Wet benches in chip factories connect to a pump's suction and delivery by 3/4 in flare joints on 19.05 x 15.85 mm tube. Design the stub that carries this joint, 1,000 a year for two on each pump: one end is fixed in a PFA adapter with a socket 5 mm deep and a 15.85 mm bore, and the other has a flare 22.6 mm in outside diameter and 12 mm long. A nut 28 mm long, with a 19.45 mm hole and a cone that pulls on the flare's shoulder, stays captive between flare and adapter and must slide back far enough to bare the flare. The liquid is acid, base or slurry at 4.1 bar, or 2 bar at 100 °C, and must meet no metal.

The stub has to end in a standard flare and become one with a PFA adapter. PFA tube is sold in this size, resists the chemicals and can be welded to the adapter. I cut it to length and flare it hot, after the nut is on.

The stub is 50 mm long. The first 5 mm sit in the socket, then come 31 mm of straight tube, a 2 mm cone and the 12 mm flare. The straight part is 3 mm longer than the nut, so the nut slides back clear of the whole flare.

The bore is the same as the adapter's, so there is no step at the weld to collect slurry. The cone from 19.05 to 22.6 mm is the shoulder on which the nut pulls.

The wall is 1.6 mm in the tube. It is drawn as 1.6 mm in the flare too, but flaring stretches it: if the tube keeps its length, the wall there thins to 1.6 x 17.45 / 21.3 = 1.3 mm, by the mean diameters. With 22.6 mm outside, the flare's bore is then 20.0 mm and the hoop stress 0.41 x 20.0 / (2 x 1.3) = 3.2 MPa cold, and half of that at 100 °C.

The part in build123d (millimetres):

```python
"""Port tube."""

from collections import namedtuple
from build123d import *

FLARE_3_4 = (25.4, 2.117)
FLANGE_T = 12
Flare = namedtuple("Flare", "tube bore mouth length nut_d nut_l ribs thread")
PORT = Flare(19.05, 15.85, 22.6, 12, 34, 28, 20, FLARE_3_4)
PORT_REACH = 57
WELD_L = 5
FLARE_CONE = 2
PORT_TUBE_L = PORT_REACH - FLANGE_T + WELD_L


def turned(*corners):
    """A round piece about Z from the corners (diameter, z) or (diameter, z, fillet) of its section."""
    with BuildPart() as piece:
        with BuildSketch(Plane.XZ) as half:
            Polygon(*[(c[0] / 2, c[1]) for c in corners], align=None)
            for d, z, r in (c for c in corners if len(c) == 3):
                fillet(half.vertices().sort_by_distance((d / 2, z, 0))[0], r)
        revolve(axis=Axis.Z)
    return piece.part


def flared(f, *far_end):
    """A tube with its flare's mouth at z = 0; far_end lists the outside's last corners."""
    outside = [(f.mouth, 0), (f.mouth, f.length), (f.tube, f.length + FLARE_CONE), *far_end]
    return turned(*outside, *[(d - f.tube + f.bore, z) for d, z in reversed(outside)])


result = flared(PORT, (PORT.tube, PORT_TUBE_L))
```
